To free the tube of a laboratory pump, the user pushes a sprung slider upward with the thumb. The slider is hidden in a block; this part is what the thumb touches.

- Heights count from the lower end of a window in the block's side, 6.3 mm wide and 14.5 mm high. Depths count inward from the floor of the recess around it.
- The recess is 9.2 mm wide and 0.3 mm deep, from -2.6 to 28.7 mm, with 2.2 mm corner radii.
- The slider's outer face is 2.45 mm deep. Its opening, 6.15 × 3.15 mm and 2.4 mm through, is centred at 1.5 mm at rest. A ledge of the slider closes the upper half behind it. The part is glued into the opening from outside.
- Travel is 11.5 mm upward, and the window's ends must stop it.
- The spring resists with 2.7 N at rest and 9.7 N at the top.
- It must work with wet gloves and bear wiping with 70% ethanol.
- Yearly need: 4,000.

A wet glove slips on a flat plate, so the pad rises into a wedge. Its ramp climbs in the direction of the push to a crest 4 mm above the underside, and eight small ribs at 1 mm pitch turn their steep sides to the thumb.

The plate is 8.8 × 19.2 mm and 1.4 mm thick. At rest it covers the whole window, and at each end of the travel it stays 0.3 mm short of the recess's end. The stop is therefore left to the tongue below: 3 mm high in a 14.5 mm window, it moves exactly 11.5 mm.

The tongue is 6 mm wide at its root and 4.85 mm long. Glued in with the plate's underside 0.1 mm above the recess's floor, it fills the slider's opening to within 0.1 mm of the back and so keeps off the ledge there. With the thumb at the crest, 6.55 mm from the slider, it bends with 9.7 × 6.55 / 8.7 = 7 MPa.

ABS carries that easily, and plate, ribs and tongue all come out of a two-plate mould parted at the underside. Straight sides would drag as they leave it, so the tongue and the wedge's sides have 0.5° of draft. That takes 0.04 mm off each side of the tongue's tip, and leaves the glue 0.10 to 0.12 mm a side in the slider's opening. The root, which meets the window's ends, keeps its 3 mm. The resistance of ABS to ethanol is to be tested.

CAD program (OpenSCAD, mm):

```openscad
// Thumb pad. The origin is the middle of the plate's underside; y points up, along the push, and z outward.
// At rest the window's lower end is at y = -7.3, and the recess's floor at z = -0.1.
// HALF and BLADE_X count outward from the middle of the block, PAD_Y and TONGUE_Y upward from 7 mm below the window's lower end.

$fn = 96;

HALF = 44;
BLADE_X = 41.05;
BLADE_T = 2.4;
PAD = [8.8, 19.2];
PAD_Y = 14.3;
PAD_SINK = 0.5;
TONGUE = [6, 3];
TONGUE_Y = 8.5;

PAD_R = 2;
PAD_T = 1.4;
TAPER = 5;
DRAFT = 0.5;  // a side, on the tongue and the wedge
RIBS_W = 6;
eps = 0.01;

module base() {
    hull()
        for (x = [-1, 1], y = [-1, 1])
            translate([x * (PAD[0] / 2 - PAD_R), y * (PAD[1] / 2 - PAD_R), 0])
                cylinder(h = PAD_T, r1 = PAD_R, r2 = PAD_R - PAD_T * tan(TAPER));
}

// A bar along y, w wide at the root's height and narrower by the draft toward the tip's.
module drafted(w, root, tip) {
    end = w / 2 - abs(tip - root) * tan(DRAFT);
    rotate([90, 0, 0])
        linear_extrude(height = 2 * PAD[1], center = true)
            polygon([[-w / 2, root], [w / 2, root], [end, tip], [-end, tip]]);
}

module ribs() {
    ribs = [
        for (k = [7:-1:0], d = [[0.85, 0.1], [0.65, 0.35], [0.15, 0.3]])
            [-6 + k + d[0], 1.6 + 0.28 * k + d[1]]
    ];
    intersection() {
        drafted(RIBS_W, PAD_T - eps, 5);  // ends above the crest
        rotate([90, 0, 90])
            linear_extrude(height = PAD[0], center = true)
                polygon(concat(
                    [[-6.2, PAD_T], [-6.2, PAD_T - eps], [6.6, PAD_T - eps], [6.6, PAD_T], [2.3, 4]],
                    ribs
                ));
    }
}

module tongue() {
    h = HALF - PAD_SINK - BLADE_X + BLADE_T;
    translate([0, TONGUE_Y - PAD_Y, 0])
        intersection() {
            drafted(TONGUE[0], eps, -h);
            rotate([0, 0, 90])
                drafted(TONGUE[1], eps, -h);
        }
}

union() {
    base();
    ribs();
    tongue();
}
```
